- Carries a wiping disc of a window cleaning robot and joins it to its gear. It stands upright.
- Datum: the underside of the lower bearing, upward positive, in mm.
- Lower bearing: bore 8, from 0 to 5, inner ring 10.6 across. Upper bearing: bore 5, from 18.5 to 23.5, inner ring 6.9 across.
- Plastic gear hub: from 7 to 17.5, room for 10 across inside it.
- Plastic disc hub: from −16 to −2.5, room for 8 across inside it from −14 up. The floor below, 2 thick, has a 3.3 hole for a screw. The disc must come off from below for service.
- Torque between the hubs: 1.75 N m at peak, both ways.
- The disc pushes up with 40 N; lifted off the glass, it hangs.
- Gear teeth push sideways with 78 N, 6 above the datum.
- The lower end sits in damp cloth.
- Quantity: 120,000 a year.

Damp at the lower end rules out plain steel, so the shaft is 303, a stainless that turns freely. It is turned from both ends and then milled.

Plastic hubs need broad faces for torque, so each sits on a square: 7.2 mm across flats for the gear and 5.8 mm for the disc. The smaller one is the weakest section. Its shear stress is about 1,750/(0.208 × 5.8³) = 43 MPa, low for this steel. An M3 thread, 8 mm deep in the foot, takes the screw that holds the disc.

A collar 10 mm across, between gear and lower bearing, carries the hanging disc. A 6.2 mm step under the upper bearing passes on the 40 N of upward push. Both are smaller than the inner rings they touch, so they clear seals and outer rings.

The journals are 0.006 mm over the bearings' nominal bores, for a light press fit.

CAD program (CadQuery, mm):

```python
"""Output shaft, upright along Z. The brief's datum, the underside of the lower bearing, is at Z = 23 (FLOOR_Z)."""

import math
import cadquery as cq

WALL = 2
LEAD_IN = 0.4
BASE_Z = 21
FLOOR_Z = BASE_Z + WALL
LOWER_BEARING = (8, 16, 5, 10.6)
UPPER_BEARING = (5, 11, 5, 6.9)
SHAFT_D, GEAR_FLATS, SHAFT_FOOT_D, FOOT_FLATS, SHAFT_STEP, SHAFT_TAP = 10, 7.2, 7.9, 5.8, 6.2, (3, 8)  # a square for the gear and one for the disc
JOURNAL_GRIP = 0.006
SHAFT_Z, HUB_Z, GEAR_Z, UPPER_Z = 9, 20.5, (30, 40.5), 41.5


def tan(angle):
    return math.tan(math.radians(angle))


def turned(points):
    """An (r, z) outline revolved about Z."""
    return cq.Workplane("XZ").polyline(points).close().revolve(360, (0, 0), (0, 1))


def shaft_profile():
    """The output shaft's two halves, each from its end to its largest diameter."""
    top, seat, r = UPPER_Z + UPPER_BEARING[2], FLOOR_Z + LOWER_BEARING[2], SHAFT_D / 2
    upper, lower, foot = (UPPER_BEARING[0] + JOURNAL_GRIP) / 2, (LOWER_BEARING[0] + JOURNAL_GRIP) / 2, SHAFT_FOOT_D / 2
    return ([(upper - LEAD_IN, top), (upper, top - LEAD_IN), (upper, UPPER_Z), (SHAFT_STEP / 2, UPPER_Z), (SHAFT_STEP / 2, GEAR_Z[1]), (r - LEAD_IN, GEAR_Z[1]), (r, GEAR_Z[1] - LEAD_IN)],
            [(foot - LEAD_IN, SHAFT_Z), (foot, SHAFT_Z + LEAD_IN), (foot, FLOOR_Z - 1), (lower, FLOOR_Z - 0.5), (lower, seat), (r, seat)])


upper, lower = shaft_profile()
shaft = turned([(0, upper[0][1]), *upper, *lower[::-1], (0, SHAFT_Z)])
for flats, (z0, z1) in ((FOOT_FLATS, (SHAFT_Z, HUB_Z + 0.3)), (GEAR_FLATS, GEAR_Z)):
    shaft = shaft.cut(
        cq.Workplane("XY", origin=(0, 0, z0))
        .rect(2 * SHAFT_D, 2 * SHAFT_D)
        .rect(flats, flats)
        .extrude(z1 - z0)
    )
shaft = shaft.cut(cq.Workplane("XY", origin=(0, 0, SHAFT_Z)).circle(SHAFT_TAP[0] / 2).extrude(SHAFT_TAP[1]))
shaft = shaft.cut(turned([(0, SHAFT_Z), (1.25, SHAFT_Z), (1.25, SHAFT_Z + SHAFT_TAP[1] + 2), (0, SHAFT_Z + SHAFT_TAP[1] + 2 + 1.25 / tan(59))]))  # tap drill

result = shaft
```
